Pressed by a thumb with up to 100 N, often off centre, this piece closes a motorcycle's starter contact after 2.2 mm of travel. Its opening in the housing is 25 mm long and 8.5 mm high at the left, 10.9 mm at the right, with a notch 3.4 mm wide and 0.35 mm deep in each end. From the middle of that opening, counted inward, it carries a loose brass contact, 14.5 × 5.8 × 1.5 mm with a 2.7 mm square hole, whose front face rests at 3.0 mm, and a return spring 4.6 mm in diameter behind it that pushes with 2.5 to 6.2 N. Two studs wait 5.6 mm to each side; they stand on a wall from 7.2 to 8.8 mm, with a slot 3.4 mm wide at each end of the opening that may be used for holding, and behind it a 2.65 mm square hole, from 9.9 to 11.1 mm, can guide it. It goes in from outside, in one push; 100,000 a year, outdoors.

Going in from outside means snapping in. Two legs, 3 mm wide and 1 mm thick, pass through the wall's slots, and their 0.5 mm barbs catch behind it, which also sets the rest position. ABS stands the bend, about 1.6 % strain, once.

A 2.4 mm square post carries contact and spring and runs in the square hole. The contact lies on a narrow rib and can rock, so it lands on both studs even when the button is tilted. Two nibs keep it square.

The face rises to a crest 9 mm right of the middle, so the thumb finds it and pushes there. To spare the post, four heels near the ends, more than 10 mm out, stand 0.8 mm off the wall at full travel; a push on the crest tilts the button about 4° until two of them land.

The cap is hollow with 1.2 mm side walls, a face 1.5 mm thick and ribs. The mould parts at its back, and the cavity reaches outside the legs to form the barbs.

The part in FreeCAD (millimetres):

```python
"""Starter button. Its origin is the middle of its opening in the housing; x points right, y down and z inward."""

import FreeCAD as App
import Part
from FreeCAD import Vector
from math import degrees, radians, tan

FINE_DRAFT = 0.5
PLAY = 0.2  # on each side of the contact
STUD_H = 0.5
BOARD_T = 1.6
STROKE = 2.2
BUTTON = [(-12.3, -3.6), (11.2, -5.3), (12.3, 5.1), (-11.6, 4.4)]
BUTTON_FACE = [(-14, -2.3), (0, -3.2), (9, -4.6), (14, -3.8)]  # x, z: it rises to a crest near the right end
BUTTON_WALL, BUTTON_BACK, POST_W, POST_END = 1.2, 2.6, 2.4, 12
LEG_W, LEG_T, LEG_BARB, LEG_TIP = 3, 1, 0.5, 1.3  # the button goes in from outside, and two legs snap through the terminal wall
CONTACT_W = 5.8
CONTACT_T = 1.5
START_STUD_X = 5.6
FULCRUM = BUTTON_BACK + 0.4  # the contact rocks on a rib, and so lands on both studs
START_WALL = FULCRUM + CONTACT_T + STROKE + STUD_H
START_BACK = START_WALL + BOARD_T
HEEL_X, HEEL_Y, HEEL_GAP = 10, 2.5, 0.8  # pressed off centre, the button tilts until two of its corners land on the terminal wall
RIB_RELIEF = 0.4  # the tilted button still bears on the contact with its middle rib alone


def oblong(x, y, length, width, start, end, taper=0):
    """A rectangular block from level start to level end; it narrows by taper."""
    inset = (end - start) * tan(radians(taper))
    dx, dy = length / 2, width / 2
    block = Part.makeWedge(
        -dx, start, -dy, inset - dy, inset - dx,
        dx, end, dy, dy - inset, dx - inset,
    )
    return block.rotated(Vector(0, 0, 0), Vector(1, 0, 0), 90).translated(Vector(x, y, 0))


def button_outline(grow, start, end, taper=0):
    """The button's rounded outline, grown and extruded from level start to level end; it narrows by taper."""
    rounding = 1.6
    start_radius = rounding + grow
    end_radius = start_radius - abs(end - start) * tan(radians(taper))
    rise = Vector(0, 0, end - start)

    corners = [Vector(x, y, start) for x, y in BUTTON]
    count = len(corners)
    centres = []  # of the rounded corners
    for i, corner in enumerate(corners):
        back = (corners[i - 1] - corner).normalize()
        ahead = (corners[(i + 1) % count] - corner).normalize()
        centres.append(corner + (back + ahead) * (rounding / back.cross(ahead).Length))

    core = Part.Face(Part.makePolygon(centres + centres[:1])).extrude(rise)
    rim = []
    for i, centre in enumerate(centres):
        side = centre - centres[i - 1]
        next_side = centres[(i + 1) % count] - centre
        outward = Vector(side.y, -side.x, 0).normalize()
        first = centres[i - 1]
        section = Part.Face(Part.makePolygon([
            first,
            first + outward * start_radius,
            first + rise + outward * end_radius,
            first + rise,
            first,
        ]))
        rim.append(section.extrude(side))
        turn = degrees(side.getAngle(next_side))
        rim.append(section.translated(side).revolve(centre, Vector(0, 0, 1), turn))
    return core.multiFuse(rim).removeSplitter()


def round_face(shape, rounding):
    """Round all edges of the outermost face."""
    outermost = min(shape.Faces, key=lambda face: face.CenterOfMass.z)
    return shape.makeFillet(rounding, outermost.Edges)


def button_body(inset, rounding=0):
    """The curved and the sloping part of the face are rounded apart, and meet in a sharp crest."""
    blank = button_outline(-inset, BUTTON_BACK, -9, FINE_DRAFT)
    face = [(x, z + 1.3 * inset) for x, z in BUTTON_FACE]

    arc = Part.Circle(*[Vector(x, 10, z) for x, z in face[:3]])
    curved = blank.cut(Part.makeCylinder(arc.Radius, 20, arc.Center, Vector(0, -1, 0)))

    (crest_x, crest_z), (end_x, end_z) = face[2:]
    slope = (end_z - crest_z) / (end_x - crest_x)
    start_x = face[0][0]
    start_z = crest_z + slope * (start_x - crest_x)
    below = [(start_x, start_z), (end_x, end_z), (end_x, -10), (start_x, -10), (start_x, start_z)]
    profile = Part.Face(Part.makePolygon([Vector(x, 10, z) for x, z in below]))
    sloping = blank.cut(profile.extrude(Vector(0, -20, 0)))

    if rounding:
        curved = round_face(curved, rounding)
        sloping = round_face(sloping, rounding)
    return curved.common(sloping).removeSplitter()


hollow = button_body(BUTTON_WALL)
for x, thick in ((0, 1.6), (START_STUD_X, 1.2)):  # ribs
    hollow = hollow.cut(oblong(x, 0, thick, 14, -6, BUTTON_BACK, FINE_DRAFT))
hollow = hollow.cut(oblong(0, 0, POST_W + 0.15, POST_W + 0.15, -6, BUTTON_BACK, FINE_DRAFT))

lean = (START_BACK - BUTTON_BACK) * tan(radians(FINE_DRAFT))
legs = (
    button_outline(lean, START_BACK, BUTTON_BACK, FINE_DRAFT)
    .fuse(button_outline(lean + LEG_BARB, START_BACK, START_BACK + 0.2))
    .fuse(button_outline(lean + LEG_BARB, START_BACK + 0.2, START_BACK + LEG_TIP, 35))
    .cut(button_outline(0.15 - LEG_T, START_BACK + LEG_TIP, BUTTON_BACK, 1.5))
    .common(oblong(0, 0, 40, LEG_W, BUTTON_BACK, POST_END, FINE_DRAFT))
)

heel_end = START_WALL - STROKE - HEEL_GAP
heels = (
    button_outline(0, BUTTON_BACK, heel_end)
    .cut(button_outline(-BUTTON_WALL, BUTTON_BACK, heel_end))
    .cut(oblong(0, 0, 2 * HEEL_X, 20, BUTTON_BACK, heel_end))
    .cut(oblong(0, 0, 40, 2 * HEEL_Y, BUTTON_BACK, heel_end))
)

button = (
    button_body(0, 0.5)
    .cut(hollow)
    .fuse(legs)
    .fuse(heels)
    .fuse(oblong(0, 0, 1.4, CONTACT_W + 0.6, BUTTON_BACK, FULCRUM))
    .cut(oblong(START_STUD_X, 0, 2, CONTACT_W + 2 * PLAY, BUTTON_BACK - RIB_RELIEF, BUTTON_BACK))
)
for side in (-1, 1):  # two nibs keep the contact square
    button = button.fuse(
        oblong(START_STUD_X, side * (CONTACT_W / 2 + PLAY + 0.6), 1, 1.2, BUTTON_BACK, FULCRUM + 1)
    )
button = button.fuse(oblong(0, 0, POST_W, POST_W, BUTTON_BACK, POST_END, FINE_DRAFT)).removeSplitter()
post_tip = max(button.Faces, key=lambda face: face.CenterOfMass.z)
button = button.makeChamfer(0.3, post_tip.Edges)

result = button
Part.show(result)
```
